- Holds one side of a flat antenna panel in front of a drone's front leg, the right one as seen from ahead of the nose, and lets it tilt.
- Datum: the leg's axis at mid-clamp. The leg is an 18 mm tube that leans 18 degrees sideways, its top inward.
- Behind the leg another bracket forms the second clamp half. It takes four 2.9 x 13 mm tapping screws, 17.5 mm either side and 8 mm above and below, along the leg. Its face stops 0.5 mm behind the axis.
- Panel ear: 11 mm thick, 12 mm wide, round end, on an M4 pivot. The pivot runs crosswise, 53.4 mm ahead and 6 mm below the datum.
- Tilt: level to at least 35 degrees down, set by hand, with stops.
- In flight it must hold 0.13 N m. On a hard landing, 30 N presses down at the pivot, and the panel may slip to its stop.
- 120 a year.

The tilt has to stay at any angle, so the M4 bolt squeezes the ear between two cheeks. With 400 N on the bolt, a friction of 0.2 and two faces at about 4.4 mm mean radius, that holds 0.7 N m, five times what flight needs.

The slot is 11.1 mm wide. Its inner end is shaped as stops for level and 40 degrees down. Solid stops would join the cheeks and hold them apart, so a 1 mm slit divides them and the bolt can close the fork.

On landing, 30 N at 53 mm plus 1 N m from a panel at its lower stop tips the clamp with 2.6 N m. The upper screws act 23 mm above the clamp's lower edge, so each takes about 57 N. That is why the clamp is 30 mm tall with two pairs of screws.

Leaning clamp and upright fork make one PA12 print. The fork is 22 mm wide and ends in a 12 mm radius round the pivot. An opening between clamp and pivot removes idle material.

The part in CadQuery (millimetres):

```python
"""Right fork."""

import math
import cadquery as cq

M3_CLEAR = 3.4
M4_CLEAR = 4.3
TUBE_PLAY, CLAMP_GAP = 0.1, 1  # clamps open or close on their tubes
FORK_PLAY = 0.1
ROOT_R = 80
CORNER = ROOT_R * math.cos(math.radians(45))
SPLAY = 18
LEG_D = 18
EAR_T = 5
SADDLE_D = 25
PANEL_PIVOT_Y = -110
PANEL_PIVOT_Z = 110
PANEL_TILT_MAX = 40
EAR_W = 11
EAR_HALF = 6
FORK_W = 22
FORK_Z, FORK_L, FORK_SCREW = 116, 30, (17.5, 8)
FORK_SLIT = 1  # parts the stops, so that the bolt draws the cheeks onto the panel ear

FORK_PIVOT = (PANEL_PIVOT_Y + CORNER, PANEL_PIVOT_Z - FORK_Z)


def hull(*circles):
    """The outline round circles (x, y, r) that are listed anticlockwise."""
    angles = []
    for (x0, y0, r0), (x1, y1, r1) in zip(circles, circles[1:] + circles[:1]):
        angles.append(math.atan2(y1 - y0, x1 - x0) - math.acos((r0 - r1) / math.hypot(x1 - x0, y1 - y0)))

    def touch(circle, a):
        x, y, r = circle
        return x + r * math.cos(a), y + r * math.sin(a)

    outline = cq.Workplane("YZ").moveTo(*touch(circles[0], angles[-1]))
    for k, circle in enumerate(circles):
        start, end = angles[k - 1], angles[k]
        middle = start + (end - start) % (2 * math.pi) / 2
        outline = outline.threePointArc(touch(circle, middle), touch(circle, end))
        if k < len(circles) - 1:
            outline = outline.lineTo(*touch(circles[k + 1], end))
    return outline.close()


def swing_room(centre, half, first, last, width):
    """The room that a tongue of that half width sweeps between two angles; its flanks are the stops."""
    def out(angle, length):
        return cq.Vector(length * math.cos(math.radians(angle)), length * math.sin(math.radians(angle)))

    a, b = out(first - 90, half), out(last + 90, half)
    points = [a, a + out(first, 18), out((first + last) / 2, 28), b + out(last, 18), b, cq.Vector(0, 0)]
    plane = cq.Workplane("YZ", origin=(0, *centre))
    sweep = plane.polyline([(p.x, p.y) for p in points]).close().extrude(width / 2, both=True)
    return plane.circle(half + 0.3).extrude(width / 2, both=True).union(sweep)


def on_leg(body):
    """Turns a body forward and leans it with the leg."""
    return body.rotate((0, 0, 0), (0, 0, 1), 180).rotate((0, 0, 0), (0, 1, 0), -SPLAY)


def saddle(length, screw_x, thick):
    """Half of a leg clamp: the leg runs along z, and this half lies on +y."""
    flange = cq.Workplane("XY").box(2 * screw_x + 10, 2 * thick + CLAMP_GAP, length).edges("|Z").fillet(2)
    other_half = cq.Workplane("XY").box(80, 40, length + 2).translate((0, CLAMP_GAP / 2 - 20, 0))
    return (
        cq.Workplane("XY")
        .circle(SADDLE_D / 2)
        .extrude(length / 2, both=True)
        .union(flange)
        .cut(other_half)
    )


def make_right_fork():
    y, z = FORK_PIVOT
    fork = on_leg(saddle(FORK_L, FORK_SCREW[0], EAR_T))
    fork = fork.union(hull((y, z, 12), (-9, -6, 5), (-9, 7, 5)).extrude(FORK_W / 2, both=True))

    fork = fork.cut(swing_room((y, z), EAR_HALF, 180, 180 + PANEL_TILT_MAX, EAR_W + FORK_PLAY))
    back, front = y + 11, -17
    ear_room = cq.Workplane("XY").box(EAR_W, front - back, 60).edges("|Z").fillet(2)
    fork = fork.cut(ear_room.translate((0, (back + front) / 2, 0)))
    fork = fork.cut(cq.Workplane("XY").box(FORK_SLIT, 30, 60).translate((0, y, 0)))
    fork = fork.cut(cq.Workplane("YZ").center(y, z).circle(M4_CLEAR / 2).extrude(20, both=True))

    tube = cq.Workplane("XY").circle((LEG_D + TUBE_PLAY) / 2).extrude(40, both=True)
    screws = (
        cq.Workplane("XZ")
        .rarray(2 * FORK_SCREW[0], 2 * FORK_SCREW[1], 2, 2)
        .circle(M3_CLEAR / 2)
        .extrude(-(EAR_T + CLAMP_GAP / 2))
    )
    return fork.cut(on_leg(tube)).cut(on_leg(screws))


result = make_right_fork()
```
